- Function: carries one end of a steel crossbar that supports the rear of a slide-in controller. One block stands on each side wall of the cabinet.
- Wall: 12 mm polypropylene, which may be pocketed 3 mm deep. No screw may go through it.
- Crossbar: a 20 x 20 x 2 mm angle. Its flat flange lies on the block; its other leg hangs down in front, with a 2 mm radius inside the bend. It ends 1 mm from the wall's inner face.
- Screw: M4 from above, 12.5 mm behind the crossbar's front face and 11 mm from the wall's inner face. It reaches 10 mm below the flange.
- Load: the controller weighs 5 kg. At worst all of its 50 N rests on one block.
- Indoors, dry, at room temperature.
- Yearly need: 400.

The block is polypropylene, so that it can be welded to the wall, and is milled from plate. Three millimetres of it sit in the wall's pocket, which sets its height and keeps it upright for welding. The 3 mm corner radius suits a pocket cut with a 6 mm cutter.

It stands 22 mm out from the wall, which puts the screw in the middle of its top. It is 15 mm wide, from 5 to 20 mm behind the crossbar's front. That clears the bend, which ends at 4 mm. The corner radius runs the block's full length, so the flange rests on a flat 9 mm wide, from 8 to 17 mm, with the screw in its middle; the last 3 mm of the flange overhang.

The height is 30 mm. With 50 N at its inner edge, the bending stress at the wall is 50 x 22 / (15 x 30² / 6) = 0.5 MPa, so it will hardly creep.

The weld runs down the block's front and rear sides and along its underside, but not along its top, where the crossbar would lie on the bead. The two upright beads, 24 mm long with a 2 mm throat, carry the load alone at 50 x 22 / (2 x 2 x 24² / 6) = 2.9 MPa, about a tenth of polypropylene's yield stress.

The M4 thread is 13 mm deep for a screw that enters 10 mm. It lies on the block's middle line, so the same block fits both walls.

The model, in build123d:

```python
"""Crossbar block. z = 0 is the wall's inner face, and z points out of the wall; y points up, and the crossbar lies on the top.
x = 0 is 12.5 behind the crossbar's front face."""

from build123d import *

M4 = (4, 0.7)
HOUSED = 3
CROSSBAR_BLOCK = (22, 15, 30)
CROSSBAR_BLOCK_R = 3
UP = (Align.CENTER, Align.CENTER, Align.MIN)
Y = Vector(0, 1, 0)
Z = Vector(0, 0, 1)


def drill(d, depth, *places, along=-Z):
    """Holes from their mouths; a thread is drawn at its major diameter."""
    with Locations(*[Plane(Vector(p), z_dir=along) for p in places]):
        Cylinder(d / 2, depth, align=UP, mode=Mode.SUBTRACT)


def drilled(d, depth, *places, along=-Z):
    """The same, ending in the drill's point."""
    drill(d, depth, *places, along=along)
    with Locations(*[Plane(Vector(p), z_dir=along).offset(depth) for p in places]):
        Cone(d / 2, 0, 0.3 * d, align=UP, mode=Mode.SUBTRACT)


def core_of(size):
    """The stock drill for a tap."""
    core = size[0] - size[1]
    return round(core, 1) if core < 13 else round(2 * core) / 2


def tapped(size, depth, *places, along=-Z, core_depth=None):
    """Blind threads; unless told otherwise the drill goes three pitches deeper."""
    drilled(core_of(size), core_depth or depth + 3 * size[1], *places, along=along)
    drill(size[0], depth, *places, along=along)


out, width, height = CROSSBAR_BLOCK
with BuildPart() as block:
    with BuildSketch(Plane.XY.offset(-HOUSED)):
        RectangleRounded(width, height, CROSSBAR_BLOCK_R)
    extrude(amount=HOUSED + out)
    tapped(M4, 13, (0, height / 2, out / 2), along=-Y)

result = block.part
```
